- Ties the two rear posts of a hand-pushed winch cart and keeps them square.
- Posts: 40 × 40 mm steel tube, upright, with inner faces 550 mm apart. The member sits 260 mm above the ground, centred on the posts' depth.
- Load: the whole cart, about 130 kg, leaning on a 5 degree slope. Taken alone, the member sees about 20 N m of bending at each end, in opposite senses.
- A 7 mm motor lead runs over its top and is held 125 mm from the near post by a clip with a 4.2 mm self-tapping screw.
- Used outdoors in rain.
- 120 a year.

The member spans 550 mm between steel posts and bends in the upright plane, so I take rectangular S235 tube, 30 mm high, 20 mm deep and 1.5 mm thick. Its section modulus is about 1,100 mm³, so 20 N m gives some 18 MPa. It is sawn square at 550 mm and butts against both posts, with 10 mm of post face left on either side for the weld.

Welding closes both ends, so the tube needs a vent. A 5 mm hole in the underside lets hot gas out and water drain. It sits at mid-length, where bending of opposite sense at the two ends passes through zero.

A 3.3 mm pilot hole in the top wall, 125 mm from the near end, takes the clip's tapping screw.

The part in CadQuery (millimetres):

```python
"""Cross member, drawn along Z from its near end at Z = 0; X points down, so its top wall lies at -X."""

import cadquery as cq

WIDTH = 630
TUBE_DEEP = 30
TUBE_WIDE = 40
TUBE_WALL = 1.5
HEAVY_WALL = 2
TUBE_CORNER = 3
INSIDE = WIDTH - 2 * TUBE_WIDE
VENT_D = 5
CROSS_WIDE = 20
CLIP_ALONG = 125
CLIP_PILOT = 3.3

bore = (
    cq.Workplane("XY")
    .rect(TUBE_DEEP - 2 * TUBE_WALL, CROSS_WIDE - 2 * TUBE_WALL)
    .extrude(INSIDE)
    .edges("|Z")
    .fillet(TUBE_CORNER - TUBE_WALL)
)
vent_hole = (
    cq.Workplane("YZ", origin=(TUBE_DEEP / 2, 0, INSIDE / 2))
    .circle(VENT_D / 2)
    .extrude(-2 * HEAVY_WALL)
)
clip_hole = (
    cq.Workplane("YZ", origin=(-TUBE_DEEP / 2, 0, CLIP_ALONG))
    .circle(CLIP_PILOT / 2)
    .extrude(2 * HEAVY_WALL)
)

result = (
    cq.Workplane("XY")
    .rect(TUBE_DEEP, CROSS_WIDE)
    .extrude(INSIDE)
    .edges("|Z")
    .fillet(TUBE_CORNER)
    .cut(bore)
    .cut(clip_hole)
    .cut(vent_hole)
)
```
